Three guides set the height and tilt of an antenna's small reflector. Each hangs under a deck by a flange, and this part sets the gap between flange and deck. The datum is the guide's axis.

1. Flange: 50 mm across. A 24 mm pilot rises from it through the gap into the deck.
2. Two M4 screws cross the gap, 18.5 mm to either side of the axis.
3. The gap is set anywhere from 0 to 2 mm, to within 0.05 mm. The guides stand 268 mm from the antenna's axis.
4. It must be exchanged with the guide still hanging in place and its screws only loosened.
5. Clamped by the screws; vacuum. Six are fitted a year.

Since guide and screws stay where they are, the shim has to come in from the side. It is a 50 mm square with three parallel slots, all open at one edge: 24.5 mm wide for the pilot and 4.5 mm for each screw. A closed strip 12.75 mm wide at the back holds the four prongs together and gives a grip.

Stainless sheet stays flat under the screws and does not rust in store. Laser cutting makes the same outline from any thickness, so a set covers the range. The nominal one is 1 mm, which leaves as much correction upward as downward.

A step of 0.05 mm at one guide tilts the reflector by 0.05 / 402 = 0.12 mrad, 402 mm being the distance to the line through the other two.

CAD program (build123d, mm):

```python
"""Focus shim."""

import math
from functools import cache
from build123d import *

def sin(degrees):
    return math.sin(math.radians(degrees))


def cos(degrees):
    return math.cos(math.radians(degrees))


def polar(radius, degrees):
    return radius * cos(degrees), radius * sin(degrees)


def ring_of(radius, count, first=0):
    return [polar(radius, first + 360 * k / count) for k in range(count)]


CLEAR = {2.5: 2.9, 3: 3.4, 4: 4.5, 5: 5.5, 6: 6.6}
HEAD_D = 50
HEAD_PILOT = 24
HEAD_HOLE_R = 18.5
SHIM_T = 1  # nominal; 0 to 2 in steps of 0.05 set the height and tilt of the small reflector
HEAD_SCREWS = ring_of(HEAD_HOLE_R, 2, 90)


@cache
def make_focus_shim():
    """Slotted, so that it is changed from the side with the guide's two screws loosened."""
    with BuildPart() as shim:
        with BuildSketch():
            RectangleRounded(HEAD_D, HEAD_D, 2)
            for (x, y), width in (((0, 0), HEAD_PILOT + 0.5), *((p, CLEAR[4]) for p in HEAD_SCREWS)):
                with Locations((x + HEAD_D / 2, y)):
                    SlotCenterToCenter(HEAD_D, width, mode=Mode.SUBTRACT)
        extrude(amount=SHIM_T)
    return shim.part


result = make_focus_shim()
```
